Design the seat between a bent tube and the side of a kneeling support's seat. The tube is 20 mm round and curves at 50 mm centre-line radius where an M6 screw crosses it, square to the bend's plane. The screw pulls the tube with 4.2 kN toward a 12 mm round metal face, 12.5 mm from the tube's centre, which has to be kept on the screw's axis. The face stands 1.3 mm proud of its nylon boss, which must bear none of that pull. A 3 mm peg on the seat stands 9.2 mm from that axis, toward the bend's centre, and ends 1.7 mm past the metal face. It is there to prevent wrong fitting and must carry no load. 12,000 pieces a year, used wet and dusty.

A straight hollow won't do here. Over 9 mm either side of the screw, a 50 mm bend strays 9²/(2 × 50) = 0.8 mm, and a straight seat would ride on its lips. So the hollow is part of a ring, 10 mm in section radius on a 50 mm bend. It therefore fits only one way round.

The peg settles which way. An ear 7 mm across, on the bend's inner side, has a blind hole 3.4 mm wide at its mouth, which leaves the 3 mm peg free. Turned wrongly, the saddle's rim lands on the peg and can't seat. The ear also marks the piece for the assembler.

The body is 18 mm across, with a 2.5 mm web under the tube and a socket 12.2 mm wide and 1.2 mm deep that centres the metal face. It is die cast in A380, with 4 degrees of draft on pins and holes.

The part in CadQuery (millimetres):

```python
"""Bend saddle. For the seat's lower screws, which stand in the tubes' last bend. Its ear points to the bend's centre."""

import cadquery as cq

TUBE_D = 20
TUBE_BEND_R = 50
CLEAR_HOLE = 6.6  # for the M6 screw
SADDLE_D, SADDLE_WEB, SADDLE_LIP = 18, 2.5, 3
SOCKET_D, SOCKET_DEEP = 12.2, 1.2  # in the saddle's back: it centres the seat's 12 mm metal face
PEG_D, PEG_L, PEG_PLAY, PEG_OFFSET = 3, 3, 0.4, 9.2  # the seat's peg: it lets the saddle on only with its ear toward the bend's centre
EAR_D = 7
EAR_H = 4.7
DRAFT = 1.5
PIN_DRAFT = 4


def saddle_blank():
    """About its socket's floor, before the tube's seat is cut."""
    body = (
        cq.Workplane("XY", origin=(0, 0, -SOCKET_DEEP))
        .circle(SADDLE_D / 2)
        .extrude(SOCKET_DEEP + SADDLE_WEB + SADDLE_LIP, taper=DRAFT)
    )
    socket = cq.Workplane("YX").circle(SOCKET_D / 2).extrude(SOCKET_DEEP, taper=-PIN_DRAFT)
    screw_hole = (
        cq.Workplane("XY")
        .circle(CLEAR_HOLE / 2)
        .extrude(SADDLE_WEB + SADDLE_LIP, taper=-PIN_DRAFT)
    )
    return body.cut(socket).cut(screw_hole)


def peg_hole():
    return (
        cq.Workplane("XY", origin=(PEG_OFFSET, 0, -SOCKET_DEEP))
        .circle((PEG_D + PEG_PLAY) / 2)
        .extrude(PEG_L + PEG_PLAY / 2, taper=PIN_DRAFT)
    )


ear = (
    cq.Workplane("XY", origin=(PEG_OFFSET, 0, -SOCKET_DEEP))
    .circle(EAR_D / 2)
    .extrude(EAR_H, taper=DRAFT)
    .cut(
        cq.Workplane("XY", origin=(0, 0, -SOCKET_DEEP))
        .circle(SOCKET_D / 2 + 1)
        .extrude(EAR_H)
    )
)
tube = cq.Workplane(
    obj=cq.Solid.makeTorus(
        TUBE_BEND_R,
        TUBE_D / 2,
        cq.Vector(TUBE_BEND_R, 0, SADDLE_WEB + TUBE_D / 2),
        cq.Vector(0, 0, 1),
    )
)

result = saddle_blank().union(ear).cut(peg_hole()).cut(tube)
```
